Needed: 4,000,000 a year of the moving member that lifts a wire against a fixed copper bar. The datum is the screw's axis and the bar's underside.

1. The bar is 4.5 mm wide and 2 mm thick. Below, it narrows to a 1.8 mm keel with flanks 40 degrees from vertical.
2. An M3.5 x 0.6 screw stands on the bar's top. Its thread runs up 7.9 mm, and turning it must raise this part.
3. Open, it passes a 4.3 x 4.0 mm round-bottomed gauge under the bar; shut, it grips a 0.8 mm wire.
4. Wires enter through a throat 4.5 mm high and wide, its top level with the datum. When the part is raised, no wire may slip in beneath it.
5. Lifting force is 1,270 N, and 2,540 N in abuse.
6. Room: 3.5 mm to each side of the axis, 4.4 mm along the wire each way. Beyond 2.2 mm to the side of the axis, steps on the housing's back wall leave only 4.05 mm on the wire's side. The floor is 10.8 mm down on the wire's side, 8.3 mm at the inner end.
7. Dry cabinet air.

A closed loop round bar and wire carries the force best, so I fold 1 mm DC01 strip into a sleeve 6.7 mm wide and 10 mm high. Its 4.7 mm opening clears the bar by 0.1 mm a side. The V floor matches the keel's 40 degrees, centres the strands and closes to 0.18 mm.

One strip thickness would give fewer than two turns of thread. The ends therefore overlap as a double roof, tapped through both layers. A tab on the inner layer enters a window in the opposite wall, which keeps the joint from opening under load.

A bead is pressed out of each flank, and the edges of its hollow bite the strands. The tail, slit from the flanks, hangs 3.95 mm below the floor and bars the throat while the yoke is up.

Soft strip would yield in the roof at 1,270 N, so the part is case-hardened after tapping, then zinc plated.

The part in CadQuery (millimetres):

```python
"""Clamping yoke: x along the wire toward the throat, z up the screw's axis from the underside of the floor.

The bar's underside lies at z = 5.65 with the yoke open, and at z = 1.18 with it shut.
"""

import cadquery as cq
from math import cos, radians, sin, tan

THREAD = 3.5
STRIP, BEND_R, YOKE_L, YOKE_H, LAP_GAP = 1, 0.5, 7.7, 10, 0.15
YOKE_W, LAP_END = 6.7, 2.05
V_W, V_ANGLE = 1.5, 40  # bottom of the V floor, and the lean of its flanks
FLOOR_IN, FLOOR_OUT, ROOF_L = 3, 2.5, 7.4
WALL_EDGE = [(YOKE_L / 2, 6), (ROOF_L / 2, 7.3)]  # x and z, where the walls narrow to the roof
STEP = [(-FLOOR_IN, 2.05, 0.3), (-YOKE_L / 2, 2.15, 0.45)]
HEEL = [(FLOOR_OUT, 0.9, 0.3), (YOKE_L / 2, 2.4, 1)]
BEAD_W, BEAD_LAND, BEAD_FOOT, BEAD_R = 2.8, 0.1, 0.35, 0.4  # lanced, as no emboss can lie this near two bends
SIDE_HOLE_D, SIDE_HOLE_Z = 3, 5
LOCK_W, TAB_W, WINDOW_W, WINDOW_Z, WINDOW_R, WINDOW_ANGLE = 4.1, 3.5, 3.1, 7.2, 0.4, 30
TAIL_L, TAIL_ANGLE, TAIL_SLOPE = 3.95, 75, 1  # the tail slopes away from the floor, then hangs plumb
TAIL = [(2.05, 1.5), (1.7, 2.3), (1.7, TAIL_L)]  # half width and drop below the floor
KNEE, MID_R = BEND_R + STRIP, BEND_R + STRIP / 2
LAP_Z = YOKE_H - 2 * STRIP - LAP_GAP  # underside of the inner roof
LOCK_Z = LAP_Z - LAP_GAP
FLOOR_Y = V_W / 2 - BEND_R * tan(radians(90 - V_ANGLE) / 2)
FLANK_L = (YOKE_W / 2 - KNEE - FLOOR_Y) / sin(radians(V_ANGLE))
WALL_Z = KNEE + FLANK_L * cos(radians(V_ANGLE))


def flipped(corners):
    """The same corners across the y axis."""
    return [(-x, *rest) for x, *rest in reversed(corners)]


def whole(half):
    return flipped(half) + half


def outline(plane, corners):
    """A closed profile from a sharp first corner; a corner's third number is its radius."""
    points = [cq.Vector(c[0], c[1]) for c in corners]
    radii = [(*c, 0)[2] for c in corners]
    profile = cq.Workplane(plane).moveTo(points[0].x, points[0].y)
    for before, corner, after, radius in zip(points, points[1:], points[2:] + points[:1], radii[1:]):
        if not radius:
            profile = profile.lineTo(corner.x, corner.y)
            continue
        u, v = (corner - before).normalized(), (after - corner).normalized()
        half = u.getAngle(v) / 2
        start = corner - u * (radius * tan(half))
        middle = corner + (v - u).normalized() * (radius / cos(half) - radius)
        end = corner + v * (radius * tan(half))
        profile = profile.lineTo(start.x, start.y).threePointArc((middle.x, middle.y), (end.x, end.y))
    return profile.close()


def setback(angle):
    """From the start of a bend to the corner of the strip's middle line."""
    return MID_R * tan(radians(angle) / 2)


def folded(plane, corners, width):
    """Strip of that width along a middle line with bent corners."""
    points = [cq.Vector(c) for c in corners]
    ways = [(b - a).normalized() for a, b in zip(points, points[1:])]
    left, right = [], []
    for point, u, v in zip(points, ways[:1] + ways, ways + ways[-1:]):
        across = cq.Vector(0, 0, 1).cross(u + v) * (STRIP / 2 / (1 + u.dot(v)))
        if u is v:  # an end of the strip
            radii = 0, 0
        elif u.cross(v).z > 0:
            radii = BEND_R, KNEE
        else:
            radii = KNEE, BEND_R
        left.append((point.x + across.x, point.y + across.y, radii[0]))
        right.append((point.x - across.x, point.y - across.y, radii[1]))
    return outline(plane, left + right[::-1]).extrude(width / 2, both=True)


def flank_cuts():
    """The step and the heel that shorten the floor, and the hollow behind a bead, all square to the flank."""
    lean = radians(V_ANGLE)
    flank = cq.Plane(
        origin=(0, FLOOR_Y + KNEE * cos(lean), KNEE - KNEE * sin(lean)),
        xDir=(1, 0, 0),
        normal=(0, -cos(lean), sin(lean)),
    )
    hollow = [(-BEAD_W / 2, FLANK_L), (-BEAD_W / 2, 0, BEAD_R), (BEAD_W / 2, 0, BEAD_R), (BEAD_W / 2, FLANK_L)]
    cuts = outline(flank, hollow).extrude(2 * STRIP)
    for low, high in (STEP, HEEL):
        end = [(low[0], -YOKE_W / 2), low, high, (high[0], YOKE_W / 2), (2 * high[0], 0)]
        cuts = cuts.union(outline(flank, end).extrude(2 * STRIP))
    return cuts


def bead():
    """It leaves the flank in a crease and runs on parallel to the wall."""
    lean = radians(V_ANGLE)
    root = cq.Vector(YOKE_W / 2 - KNEE + MID_R * cos(lean), WALL_Z - MID_R * sin(lean))
    crease = root - cq.Vector(sin(lean), cos(lean)) * (BEAD_LAND + setback(V_ANGLE))
    pad = folded("YZ", [root, crease, (crease.x, BEAD_FOOT)], BEAD_W)
    return pad.faces("<Z").edges("|Y").fillet(BEAD_R)


def tail():
    """Slit from the flanks, it shuts the throat under a raised yoke."""
    slope = radians(TAIL_ANGLE)
    knee = cq.Vector(FLOOR_OUT + setback(TAIL_ANGLE), STRIP / 2)
    ankle = knee + cq.Vector(cos(slope), -sin(slope)) * (setback(TAIL_ANGLE) + TAIL_SLOPE + setback(90 - TAIL_ANGLE))
    guard = folded("XZ", [(0, STRIP / 2), knee, ankle, (ankle.x, -TAIL_L)], YOKE_W)
    shape = (
        cq.Workplane("YZ", origin=(FLOOR_OUT, 0, 0))
        .polyline([(y, -drop) for y, drop in whole([(TAIL[0][0], -KNEE), *TAIL])])
        .close()
        .extrude(YOKE_L)
    )
    return guard.intersect(shape)


def window(way, width, sill, top):
    """The opening in an upper bend."""
    side, flat = YOKE_W / 2, YOKE_W / 2 - KNEE
    corners = (flat, sill), (side, sill), (side, top), (flat + KNEE * tan(radians(WINDOW_ANGLE)), top), (flat, top - KNEE)
    room = cq.Workplane("YZ").polyline([(way * y, z) for y, z in corners]).close().extrude(width, both=True)
    opening = (
        cq.Workplane("XZ", origin=(0, 0, sill + YOKE_H / 2))
        .rect(width, YOKE_H)
        .extrude(YOKE_W, both=True)
        .edges("|Y")
        .fillet(WINDOW_R)
    )
    return room.intersect(opening)


side, mid = YOKE_W / 2, STRIP / 2
vee = [(FLOOR_Y + setback(90 - V_ANGLE), mid), (side - mid, WALL_Z - setback(V_ANGLE))]
sleeve = [(side, YOKE_H - mid), (mid - side, YOKE_H - mid), *whole(vee), (side - mid, LAP_Z + mid), (-LAP_END, LAP_Z + mid)]

# The strip, folded into a sleeve with a double roof and a V floor that centres the wire
yoke = folded("YZ", sleeve, YOKE_L).intersect(
    cq.Workplane("XZ")
    .polyline(whole([(YOKE_L / 2, 0), *WALL_EDGE, (ROOF_L / 2, YOKE_H)]))
    .close()
    .extrude(YOKE_W, both=True)
)

# Flanks with their beads, and the tail
yoke = yoke.cut(flank_cuts()).cut(flank_cuts().mirror("XZ"))
yoke = yoke.union(bead()).union(bead().mirror("XZ")).union(tail())

# The inner roof's tab enters the far window, whose upper edge holds it down under load
yoke = yoke.cut(window(1, WINDOW_W, WINDOW_Z, LAP_Z + STRIP)).cut(window(-1, LOCK_W, LOCK_Z, YOKE_H))
yoke = yoke.union(
    cq.Workplane("XY", origin=(0, -side, LAP_Z)).box(TAB_W, side, STRIP, centered=(True, False, False))
)

# The side hole, and the thread through both roofs
yoke = yoke.cut(cq.Workplane("XZ", origin=(0, side, SIDE_HOLE_Z)).circle(SIDE_HOLE_D / 2).extrude(STRIP))
yoke = yoke.cut(cq.Workplane("XY", origin=(0, 0, LAP_Z)).circle(THREAD / 2).extrude(YOKE_H - LAP_Z))

result = yoke
```
